Job: insulate the steel of one stator slot from the copper wound into it, in a 200 V motor whose winding runs near 80 °C.

The slot is symmetrical about a line from the shaft axis. It lies between two parallel-sided teeth 9 mm wide, set 30° apart. It begins 37.5 mm from the axis, behind the tooth tips, and its floor is one arc that reaches 52 mm. The mouth between the tips is 3 mm wide. The stack is 40 mm long, and a moulded insulator 2 mm thick with the same slot shape lies on each end. A nozzle 2.2 mm wide moves through the mouth and lays 0.9 mm enamelled wire, which must not be drawn over bare steel. After winding, a flat strip 10 mm wide closes the slot from behind the tips. The piece goes in endwise before winding. We need 240,000 a year.

Every tenth of a millimetre here is taken from the copper, so I use a thin film: 0.25 mm PET, which insulates well at this voltage and keeps a hot-formed bend. The blank is cut on a die and bent over a heated form, first the two lips, then the floor.

It covers the floor and both flanks and turns in behind the tooth tips, so that no turn lies against the steel there. The lips stop 3.4 mm apart, so the 2.2 mm nozzle clears them by 0.6 mm each side. They also give the closing strip something to lap.

The length is 44 mm. That is 2 mm past the steel at each end, level with the outer faces of the end insulators, and gives a creepage path from coil to stack.

The part in FreeCAD (millimetres):

```python
"""Slot liner. It lines the floor and both flanks of a slot, and turns in under the tooth tips."""

import FreeCAD as App
import Part
from FreeCAD import Vector
from math import cos, radians, sin, tan

SHEET_T, SHEETS = 0.5, 80
STACK = SHEET_T * SHEETS
TEETH, TOOTH_W = 12, 9
SLOT_TOP = 37.5
SLOT_FLOOR = 52
SLOT_CORNER = 0.5
LINER_T, LINER_PAST = 0.25, 2  # the overhang is the creepage from coil to stack
LINER_MOUTH = 3.4  # between the lips that cover the backs of the tooth tips

HALF_PITCH = 180 / TEETH


def flank(x, inset=0.0):
    """Half the width of a slot that lies along +x."""
    return x * tan(radians(HALF_PITCH)) - (TOOTH_W / 2 + inset) / cos(radians(HALF_PITCH))


SLOT_ROUND = flank(SLOT_FLOOR) / tan(radians(45 + HALF_PITCH / 2))  # the floor is one arc from flank to flank
LINER_L = STACK + 2 * LINER_PAST


def polar(centre, radius, angle):
    """The point at an angle on a circle."""
    return centre + Vector(cos(radians(angle)), sin(radians(angle)), 0) * radius


def liner_skin(inset):
    """One face of the liner, from the edge of one lip round the slot to the edge of the other."""
    square = 90 + HALF_PITCH  # direction square to the flank
    corner_x = SLOT_TOP + SLOT_CORNER
    corner = Vector(corner_x, flank(corner_x, SLOT_CORNER), 0)
    floor = Vector(SLOT_FLOOR - SLOT_ROUND, 0, 0)
    upper = [
        Vector(SLOT_TOP + inset, LINER_MOUTH / 2, 0),
        polar(corner, SLOT_CORNER - inset, 180),
        polar(corner, SLOT_CORNER - inset, (180 + square) / 2),
        polar(corner, SLOT_CORNER - inset, square),
        polar(floor, SLOT_ROUND - inset, square),
    ]
    lower = [Vector(p.x, -p.y, 0) for p in upper]
    return [
        Part.LineSegment(upper[0], upper[1]).toShape(),
        Part.Arc(upper[1], upper[2], upper[3]).toShape(),
        Part.LineSegment(upper[3], upper[4]).toShape(),
        Part.Arc(upper[4], Vector(SLOT_FLOOR - inset, 0, 0), lower[4]).toShape(),
        Part.LineSegment(lower[4], lower[3]).toShape(),
        Part.Arc(lower[3], lower[2], lower[1]).toShape(),
        Part.LineSegment(lower[1], lower[0]).toShape(),
    ]


def lip_edge(y):
    """The edge of a lip, across the thickness of the liner."""
    return Part.LineSegment(Vector(SLOT_TOP, y, 0), Vector(SLOT_TOP + LINER_T, y, 0)).toShape()


edges = liner_skin(0) + [lip_edge(-LINER_MOUTH / 2)] + liner_skin(LINER_T)[::-1] + [lip_edge(LINER_MOUTH / 2)]
liner = Part.Face(Part.Wire(edges)).extrude(Vector(0, 0, LINER_L))

result = liner
Part.show(result)
```
